A free-swinging climbing arm carries a track round two toothed wheels, held between two plates. This is the plate on the outside. Datum: the pivot axis and the middle plane of the track, outward positive.

- Pivot wheel: hub 9 mm across, reaching 9.6 mm outward, with a 5.6 mm nose beyond. Tip wheel: axis 41.5 mm away, hub 7 mm across, ending at 8.5 mm; this end must be covered. Both hubs turn in the plate, and both wheel discs end at 0.8 mm.
- Wheel rims reach 6 mm outward, with inner radii of 8.0 mm (pivot) and 14.2 mm (tip).
- The track's inside runs at radii of 9.1 and 15.3 mm.
- The inner plate has two sockets, 5.7 mm across, with floors at -5.8 mm, 17.5 mm from the pivot and 5 mm either side of the centreline. A 3 mm tapping screw comes through each and stands 6.4 mm past the floor.
- Knocks of 20 N. 60,000 a year.

Both wheels are carried by their own hubs, so the plate has to be bearing, cover and spacer at once. Injection-moulded ABS does that in one piece.

The plate is a 2.2 mm teardrop, with end radii of 8.4 and 12.3 mm so that it sits inside the track. A sleeve at each end reaches in to 1.0 mm, 0.2 mm short of the wheel's disc, and guides nearly the whole hub with 0.2 mm of play. A 20 N knock on the pivot bears only 20 / (9 x 8) = 0.3 MPa. The pivot bore is open for the nose; the tip bore is blind, under a raised boss 1 mm high.

Two posts run between the wheels to the inner plate's sockets. They taper from 6 mm to about 5.6 mm, which draws from the mould and enters the 5.7 mm socket. Their 2.5 mm pilot holes are 11.6 mm deep, and a web ties the pair together.

The part in CadQuery (millimetres):

```python
"""Outer arm plate."""

import math
import cadquery as cq

DRAFT, ROUND_DRAFT = 0.6, 1
LEAN, ROUND_LEAN = math.tan(math.radians(DRAFT)), math.tan(math.radians(ROUND_DRAFT))
ARM_LENGTH = 41.5
PILOT_D = 2.5
DISC_T = 1.6
HUB_D = 7
HUB_OUT = 8.5
PIVOT_HUB_D = 9
RUN = 0.2  # play on the diameter of a moulded bearing
TIP_R, ROOT_R, PLATE_T = 12.3, 8.4, 2.2
OUTER_FACE = 9
TIP_BOSS_D, TIP_BOSS_H = 9, 1
DIMPLES = ((-30.5, 8), (-20.5, 7), (-10.5, 6))
ARM_SCREWS = [(-17.5, 5), (-17.5, -5)]
POST_END = -5.8
POST_D = 6
END_PLAY = 0.2


def polar(r, degrees):
    return r * math.cos(math.radians(degrees)), r * math.sin(math.radians(degrees))


def turned(profile, z, at):
    """Revolves an (r, z) profile about a vertical axis."""
    return (
        cq.Workplane("XZ", origin=(*at, z))
        .polyline(profile)
        .close()
        .revolve(360, (0, 0, 0), (0, 1, 0))
    )


def boss(z, at, d, height):
    """A drafted round boss, or a drafted bore, d across at the plane."""
    return turned([(0, 0), (d / 2, 0), (d / 2 - abs(height) * ROUND_LEAN, height), (0, height)], z, at)


def bore(z, at, d, depth, lead_in):
    """A hole with a chamfer at its mouth; it narrows, so that its core pin draws."""
    end = d / 2 - depth * LEAN * 1.15
    return turned([(0, 0), (d / 2 + lead_in, 0), (d / 2, lead_in), (end, depth), (0, depth)], z, at)


def teardrop(plane, front_r, rear_r, span):
    """The outline round two circles, the rear one at the origin."""
    slant = math.degrees(math.asin((front_r - rear_r) / span))
    fx, fy = polar(front_r, 90 - slant)
    rx, ry = polar(rear_r, 90 - slant)
    return (
        plane.moveTo(fx - span, fy)
        .threePointArc((-span - front_r, 0), (fx - span, -fy))
        .lineTo(rx, -ry)
        .threePointArc((rear_r, 0), (rx, ry))
        .close()
    )


back = OUTER_FACE - PLATE_T
thrust = DISC_T / 2 + END_PLAY

# A teardrop plate with a rounded edge
plate = (
    teardrop(cq.Workplane("XY", origin=(0, 0, back)), TIP_R, ROOT_R, ARM_LENGTH)
    .extrude(PLATE_T)
    .faces(">Z")
    .edges()
    .fillet(1.4)
)

# A bearing sleeve at each end that reaches in to the sprocket's disc
for x, d, end in ((-ARM_LENGTH, HUB_D, HUB_OUT + END_PLAY), (0, PIVOT_HUB_D, OUTER_FACE)):
    mouth = d / 2 + 0.4
    plate = (
        plate.union(boss(back, (x, 0), d + 3.2, thrust - back))
        .cut(boss(thrust, (x, 0), d + RUN, end - thrust))
        .cut(turned([(0, 0), (mouth, 0), (0, mouth)], thrust, (x, 0)))
    )

tip_boss = turned(
    [(0, 0), (TIP_BOSS_D / 2, 0), (TIP_BOSS_D / 2 - 0.1, TIP_BOSS_H), (0, TIP_BOSS_H)],
    OUTER_FACE,
    (-ARM_LENGTH, 0),
)
plate = plate.union(tip_boss.faces(">Z").edges().fillet(0.6))

for x, d in DIMPLES:
    plate = plate.cut(turned([(0, 0), (d / 2, 0), (d / 2 - 0.5, -0.25), (0, -0.25)], OUTER_FACE, (x, 0)))

# A drafted rib between the screw posts
(x, y), _ = ARM_SCREWS
height = back + 2
lean = height * LEAN
rib = (
    cq.Workplane("XY", origin=(x, 0, back))
    .rect(1.4, 2 * y)
    .workplane(offset=-height)
    .rect(1.4 - 2 * lean, 2 * y - 2 * lean)
    .loft(ruled=True)
)
plate = plate.union(rib)

for at in ARM_SCREWS:
    plate = plate.union(boss(back, at, POST_D, POST_END - back))
    plate = plate.cut(bore(POST_END, at, PILOT_D, back - POST_END - 1, 0.3))

result = plate
```
